An electrical box stands under the liquid area of a laboratory machine, and its top must keep spills out. Datum: the box's front left top corner, x to the right, y to the back.

- The box is 320 x 131 mm. Its top is open at the left rear, x 0 to 94, from y 22 back.
- A post 50.8 mm square passes through, centred at x 65.4, y 78.
- A second post fills x -16 to 34.8, y 80.2 to 131.
- Leads leave upward at x 20, y 42, through an open grommet for a 28 mm hole, with a 20 mm bore and a rim 2 mm high.
- Mains parts stand inside the right-hand wall.
- The mains inlet and its switch stick out of the back wall at x 123 to 175, 220 to 270 mm below the top, as far as y 139. Air slots lie on both sides of them.
- Behind the box the lid may project 5 mm, between x 32 and 326, and rise 7 mm.
- Both posts are in place first; the lid comes down from above.
- Wiped with ethanol. 300 a year.

Water must run off outside the box and away from the mains side. One piece of 1.9 mm 5052-H32 sheet, laser-cut and bent once, does this at the front, left and right; the back needs a bar as well.

The flat overhangs the box by 4 mm at the front, back and left, so it covers the seams. On the right it turns down, and the lip ends 13 mm below the box's top with 3 mm of air to the wall. Drips fall clear of the side that has mains behind it.

At the back the flat alone would fail: its edge, at y 135, lies over the mains inlet and switch, which reach y 139, so a spill could drip onto them. An aluminium bar 10 mm high and 6 mm wide is therefore bedded in sealant on top of the flat at y 124 to 130, from the second post to the bend. There it stands in front of the space with the 7 mm limit, and turns water to the other edges. It is a piece of its own, though the model shows it as one solid with the sheet.

The first post gets a closed square hole and the second a corner notch, each with 0.5 mm clearance, so the lid drops over both. Sealant fills those gaps and beds the lid on the box. Between hole and notch a strip only 4.2 mm wide remains, which needs care in handling until it is bedded. The 28 mm lead hole sits in the far corner from the mains parts. The open grommet alone would let water in: it can stand about 3 mm deep on the level top, and the grommet's rim is only 2 mm high. So the rim is bedded in sealant, and once the leads are through, the space round and between them is filled with it too. Whoever changes a lead later must fill it afresh.

CAD program (CadQuery, mm):

```python
"""Bay lid. Bedded in sealant, also round the posts and the leads. It overhangs the box's seams, and drips clear of the right-hand side, next to the mains parts.

Drawn from the machine's origin, on the floor: the box's front left top corner lies at (-800, 258, 409.6).
"""

import cadquery as cq

DEPTH = 810
PLATE = 12.7
SHEET = 1.9
BAR = 50.8
BASE_Z = 25
BASE_H = 88.9
DECK_LOW = BASE_Z + BASE_H
DECK_Z = DECK_LOW + PLATE
DECK_X = 816
DECK_BACK = 389
X_BEAM_L = 1520
X_BEAM_Y = 336
SHORT_POST = (-(X_BEAM_L - BAR) / 2, X_BEAM_Y)
BAY_AT = (-640, 258)
BAY = (320, 131, 283)
LID_OVER = 4
DAM = (6, 10)  # width and height of the bar that keeps water from the mains inlet and switch behind the box
RISER, RISER_D = (-780, 300), 28  # the leads leave the bay here, far from the mains parts

LID_Z = DECK_Z + BAY[2]

x, y = BAY_AT
side, top = BAY[0] / 2 + LID_OVER, LID_Z + SHEET / 2
edge = x + side + SHEET / 2

# A strip of sheet, bent at an inner radius of one thickness.
lid = (
    cq.Workplane("XZ", origin=(0, y + BAY[1] + LID_OVER, 0))
    .moveTo(x - side, LID_Z)
    .lineTo(edge - 2 * SHEET, LID_Z)
    .tangentArcPoint((SHEET, -SHEET))
    .lineTo(edge - SHEET, top - 14)
    .lineTo(edge, top - 14)
    .lineTo(edge, LID_Z - SHEET)
    .tangentArcPoint((-2 * SHEET, 2 * SHEET))
    .lineTo(x - side, LID_Z + SHEET)
    .close()
    .extrude(BAY[1] + 2 * LID_OVER)
)

below = cq.Workplane("XY", origin=(0, 0, LID_Z - PLATE))
post = below.center(*SHORT_POST).rect(BAR + 1, BAR + 1).extrude(2 * PLATE)
corner_post = cq.Workplane("XY", origin=(-DECK_X, DECK_BACK - BAR - 0.5, LID_Z - PLATE)).box(
    BAR + 0.5, DEPTH - (DECK_BACK - BAR - 0.5), 2 * PLATE, centered=False
)
riser = below.center(*RISER).circle(RISER_D / 2).extrude(2 * PLATE)

# A separate aluminium bar, bedded in sealant; drawn as one with the sheet. It runs from the corner post's notch to the bend.
notch = BAR + 0.5 - DECK_X
dam = cq.Workplane("XY", origin=(notch, y + BAY[1] - 1 - DAM[0], LID_Z + SHEET)).box(
    edge - 2 * SHEET - notch, DAM[0], DAM[1], centered=False
)

result = lid.cut(post).cut(corner_post).cut(riser).union(dam)
```
